A 4,000 rpm motor must drive a crank shaft at 1,600 rpm through a 3 mm round belt, whose centre line runs on a 32 mm circle at the motor. This is the wheel on the crank shaft. It hangs in a tunnel 96 mm wide under a cast chassis. Measured down from the tunnel's roof, the belt's centre lies at 3.5 mm, the shaft ends at 11 mm and a fixed cover begins at 12 mm. The shaft is 7.96 mm thick, with a flat 5 mm long centred at 8.5 mm down and 3.2 mm from the axis. The torque is 0.12 N m. The belt is rolled on and off from below, and 3,000 wheels are needed a year.

The speed ratio of 2.5 sets the belt's circle at 32 x 2.5 = 80 mm. Turning from 6061 aluminium suits the number: groove and bore come from one chucking, so the belt runs true, and no tool has to be paid for.

The disc is 5 mm thick and starts 1 mm under the roof. Its groove has a radius of 1.65 mm, slightly wider than the belt, and is cut so that the belt's centre lies at the rim. Half the belt stands free, which lets a finger roll it off downward.

The hub is 20 mm across, and with the disc 10 mm long. It points down, ends flush with the shaft and stays 1 mm off the cover. That puts the M3 set screw 7.5 mm from the disc's upper face, clear of the disc and square on the shaft's flat. The bore is 8 mm, a slip fit.

The model, in FreeCAD:

```python
"""Drive pulley, drawn upside down: z = 0 is the disc's upper face in use,
1 mm under the tunnel's roof, and +z points down to the cover."""

import FreeCAD as App
import Part
from FreeCAD import Vector

BEARING_BORE = 8
PULLEY_D = 80
BELT_D = 3
PULLEY_T = 5
HUB_H = 10
HUB_D = 20
SET_D = 3
SET_Z = 7.5
pitch_d = PULLEY_D
hub_d = HUB_D
bore = BEARING_BORE

wheel = Part.makeCylinder(pitch_d / 2, PULLEY_T)
wheel = wheel.fuse(Part.makeCylinder(hub_d / 2, HUB_H)).removeSplitter()
groove = Part.makeTorus(pitch_d / 2 + 0.05 * BELT_D, 0.55 * BELT_D, Vector(0, 0, PULLEY_T / 2))
wheel = wheel.cut(groove)
wheel = wheel.cut(Part.makeCylinder(bore / 2, HUB_H + 2, Vector(0, 0, -1)))
wheel = wheel.cut(Part.makeCylinder(SET_D / 2, hub_d, Vector(0, 0, SET_Z), Vector(0, 1, 0)))

result = wheel
Part.show(result)
```
